- A holder for one sprung suction cup. Six stand in a row, 40 mm apart, on a hollow bar that carries vacuum.
- Datum: the bar's 40 mm wide face. In it is a 14 mm seat, 11 mm deep, with a tapered mouth, and an M3 thread 15.5 mm to each side, across the row.
- Plunger: 8 mm rod, a 14 mm neck and a 21 mm head. It is hollow, and a snap ring on its tail, 10 mm below the face, is its outer stop.
- The cup's lip stands 63 mm above the face at rest, and must be able to give way by 23 mm.
- Spring: 20 mm outside, 35 mm long as fitted, 9 to 22 N.
- The joint with the bar must hold vacuum.
- The row turns over once each way per cycle, some 17 times a minute.
- 600 a year.

Everything here but the two screw holes is round about one axis, so I turn it from 6061 bar and anodise it.

The spigot, 10 mm long, has a groove for a 1.5 mm O-ring. The gap from groove to seat is 1.2 mm, so the cord is squeezed by a fifth. An 8 mm hole through spigot and floor guides the plunger over 13 mm.

Above is a 25 mm sleeve with a 21.25 mm bore for spring and head. It ends 40 mm above the bar, which is 63 less 23. So at full stroke the cup's lip comes level with the rim, and the plunger's neck meets the bore's floor.

The 3 mm flange is 38 mm across, which leaves 2 mm to the next stem. Its two screw holes lie across the row, where the M3 heads just clear the sleeve, by 0.25 mm.

The model, in CadQuery:

```python
"""Stem."""

import cadquery as cq

CLEAR = {3: 3.4, 4: 4.5, 5: 5.5, 6: 6.6, 8: 9, 10: 11, 12: 13.5}  # clearance holes, ISO 273 medium
SLIP = 0.05  # a located shaft is this much under its hole

CAP_H = 22
STEM_D, STEM_H, STEM_FLANGE, STEM_SCREWS, CUP_H = 25, 51, (38, 3), [(0, -15.5), (0, 15.5)], 12  # the height includes the plunger's head
PLUNGER_HEAD = (21, 13)
PLUNGER_ROD_D = 8
PLUNGER_STROKE = CAP_H + 1
STEM_SPIGOT = (14, 10)
STEM_BORE = PLUNGER_HEAD[0] + 0.25
SLEEVE_H = STEM_H + CUP_H - PLUNGER_STROKE


def sealed_spigot(d, z, way):
    """Half section of a spigot 10 long, with a groove for a 1.5 mm O-ring."""
    r = (d - SLIP) / 2
    return [(r, z), (r, z + 4 * way), (d / 2 - 1.2, z + 4 * way), (d / 2 - 1.2, z + 6 * way), (r, z + 6 * way), (r, z + 9.5 * way), (r - 0.5, z + 10 * way)]


def make_stem():
    (flange, t), r, (spigot, length) = STEM_FLANGE, STEM_D / 2, STEM_SPIGOT
    profile = [(0, -length), *sealed_spigot(spigot, 0, -1)[::-1], (flange / 2, 0), (flange / 2, t), (r, t), (r, SLEEVE_H - 0.5), (r - 0.5, SLEEVE_H), (0, SLEEVE_H)]
    return (
        cq.Workplane("XZ")
        .polyline(profile)
        .close()
        .revolve(360, (0, 0, 0), (0, 1, 0))
        .copyWorkplane(cq.Workplane("XY", origin=(0, 0, SLEEVE_H)))
        .hole(STEM_BORE, SLEEVE_H - t)
        .copyWorkplane(cq.Workplane("XY", origin=(0, 0, t)))
        .hole(PLUNGER_ROD_D, t + length)  # the plunger's guide
        .copyWorkplane(cq.Workplane("XY", origin=(0, 0, t)))
        .pushPoints(STEM_SCREWS)
        .hole(CLEAR[3], t)
    )


result = make_stem()
```
